This post frames the left of an air-shower cabinet's opening. Datums: underside of the base, passage face, outside of the 1.2 mm end wall.

- The post stands inside the end wall, from 50 to 2,180 mm up. The opening starts 62 mm in.
- Lining panels must lie flush. They are 14.7 mm deep, on an 8 mm wide seal pressed to 3.3. Their screws enter 12 mm pillars with 6.8 mm spigots, 78 in, at 630, 1,115, 1,600, 1,700 and 1,965. The lower three pull 44 N each (375 Pa).
- The fan deck's underside is at 555; it meets the end wall from 22.2 mm behind the face.
- Door frame: M5 screws with 15 mm washers, 30 in, at 400, 900, 1,520 and 1,900, floating 2 mm.
- Roof: M6 press nuts, 8.7 mm shank, 31 in, at 2,065 and 2,130.
- Grille: 5 mm pivot, 9.5 deep, at 62.5.

600 a year.

One folded section does four jobs: panel seat, edge of the opening, face to the passage, and a 22 mm lap on the end wall. It is 1.2 mm DC01, laser cut with all its holes, folded, and powder coated after welding.

The seat lies 18 mm back, which is 14.7 mm of panel and 3.3 of pressed seal, so the lining finishes flush. It is 28 mm wide to hold the seal and the 12 mm pillars side by side; their spigots drop into 7 mm holes.

A lug 8 mm wide sticks out from the lap, with its top at 555. The fan deck's front rests on it, and finds its height there without a jig. The deck's back has no stop and would drop, so it is held square to the post's face while it is welded.

The door frame's holes are 9 mm, which lets an M5 screw float 2 mm every way. Even then the washer covers the hole: 4.5 + 2 = 6.5 mm, against its radius of 7.5.

CAD program (build123d, mm):

```python
"""Left post. x counts from the cabinet's middle, so the outside of the end wall lies at x = -500; y runs from the passage face into the wall, z up from the underside of the base."""

from build123d import *

UP = (0, 0, 0)
FRONT = (90, 0, 0)
RIGHT = (0, 90, 0)
LEFT = (0, -90, 0)
ON = (Align.CENTER, Align.CENTER, Align.MIN)
SIDES = (-1, 1)
DEPTH = 2000
HEIGHT = 2180
BASE_H = 50
MODULE = DEPTH / 2  # length of a side cabinet
THIN = 1  # lining, decks, ribs and roof
SHEET = 1.2  # skins, base, tread and filter seats
LONG_RADIUS = 3  # inside the bends that the long brake makes
FLOAT_HOLE = 9
PILLAR_HOLE = 7
POST_W = 62
OPENING = MODULE - 2 * POST_W
POST_X = (MODULE - POST_W) / 2
REBATE, REBATE_W = 18, 28  # seat of the lining panels
POST_LAP = 22
DECK_LUG_W, DECK_LUG_H = 8, 20  # on each post's lap, under the fan deck
FAN_DECK_Z = 555
ROOF_SCREW_Z = (2065, 2130)
FRAME_SCREW_Z = (400, 900, 1520, 1900)
PANEL_GAP = 2
PANEL_W = OPENING - 2 * PANEL_GAP
LOW_SEAM_Z, HIGH_SEAM_Z = 580, 1650
PANEL_Z = (LOW_SEAM_Z + HIGH_SEAM_Z) / 2
PANEL_SCREW_X = 422
NOZZLE_SCREW_Z, UPPER_SCREW_Z = (630, PANEL_Z, 1600), (1700, 1965)
PIVOT_HOLE = 5.2
PIVOT_Y = 9.5
PIVOT_Z = 62.5
FRAME_D = 60
CLINCH = {4: (5.4, 7.9, 2), 6: (8.7, 11, 4)}  # shank, body, height


def spots(points, way=UP):
    return [Location(point, way) for point in points]


def within(frames, places):
    """Each of the places in each of the frames."""
    return [frame * place for frame in frames for place in places]


def raised(places, by):
    return within(places, [Pos(0, 0, by)])


PANEL_SCREWS, UPPER_SCREWS = (spots(((side * PANEL_SCREW_X, 0, z) for side in SIDES for z in rows), FRONT) for rows in (NOZZLE_SCREW_Z, UPPER_SCREW_Z))
ROOF_SCREWS = spots(((side * POST_X, -THIN, z) for side in SIDES for z in ROOF_SCREW_Z), FRONT)
PIVOTS = [Location((side * (PANEL_W / 2 - THIN), PIVOT_Y, PIVOT_Z), way) for side, way in zip(SIDES, (RIGHT, LEFT))]


def folded(points, t):
    """A folded sheet seen end on. The points run along one face with the metal on their left; a third number is an inside radius other than t."""
    face = [Vector(point[0], point[1]) for point in points]
    ways = [(b - a).normalized() for a, b in zip(face, face[1:])]
    lefts = [Vector(-way.Y, way.X) for way in ways]
    mitres = [lefts[0], *((a + b) / (1 + a.dot(b)) for a, b in zip(lefts, lefts[1:])), lefts[-1]]
    other = [point + mitre * t for point, mitre in zip(face, mitres)]
    radii = [point[2] if len(point) > 2 else t for point in points[1:-1]]
    turns_left = [a.cross(b).Z > 0 for a, b in zip(ways, ways[1:])]
    with BuildSketch(mode=Mode.PRIVATE) as sketch:
        with BuildLine():
            FilletPolyline(*face, radius=[r + t if left else r for r, left in zip(radii, turns_left)])
            FilletPolyline(*other, radius=[r if left else r + t for r, left in zip(radii, turns_left)])
            Line(face[0], other[0])
            Line(face[-1], other[-1])
        make_face()
    return sketch.sketch


def layer(sketch, low, high, mode=Mode.ADD):
    """Extrudes a sketch from one height to another."""
    extrude(Plane.XY.offset(low) * sketch, high - low, dir=(0, 0, 1), mode=mode)


def slab(length, width, low, high, mode=Mode.ADD):
    with Locations((0, 0, low)):
        Box(length, width, high - low, align=ON, mode=mode)


def pierce(places, diameter, reach=5):
    """Holes through what lies within reach of each place, along its z."""
    with Locations(*places):
        Cylinder(diameter / 2, 2 * reach, mode=Mode.SUBTRACT)


def make_right_post():
    """Rebate for the lining, face to the passage, and a lap on the end wall. The lap's lug sets the height of the fan deck's front."""
    edge, end = OPENING / 2, MODULE / 2 - SHEET
    with BuildPart() as post:
        corners = [(*corner, LONG_RADIUS) for corner in ((edge, REBATE), (edge, 0), (end, 0))]
        layer(folded([(edge - REBATE_W, REBATE), *corners, (end, POST_LAP)], SHEET), BASE_H, HEIGHT)
        with Locations((end - SHEET / 2, POST_LAP + DECK_LUG_W / 2)):
            slab(SHEET, DECK_LUG_W, FAN_DECK_Z - DECK_LUG_H, FAN_DECK_Z)
        pierce(raised(PANEL_SCREWS + UPPER_SCREWS, -REBATE), PILLAR_HOLE)
        pierce(ROOF_SCREWS, CLINCH[6][0])
        pierce(PIVOTS, PIVOT_HOLE)
        pierce(spots((((MODULE - FRAME_D) / 2, 0, z) for z in FRAME_SCREW_Z), FRONT), FLOAT_HOLE)
    return post.part


with BuildPart() as post:
    mirror(make_right_post(), Plane.YZ)

result = post.part
```
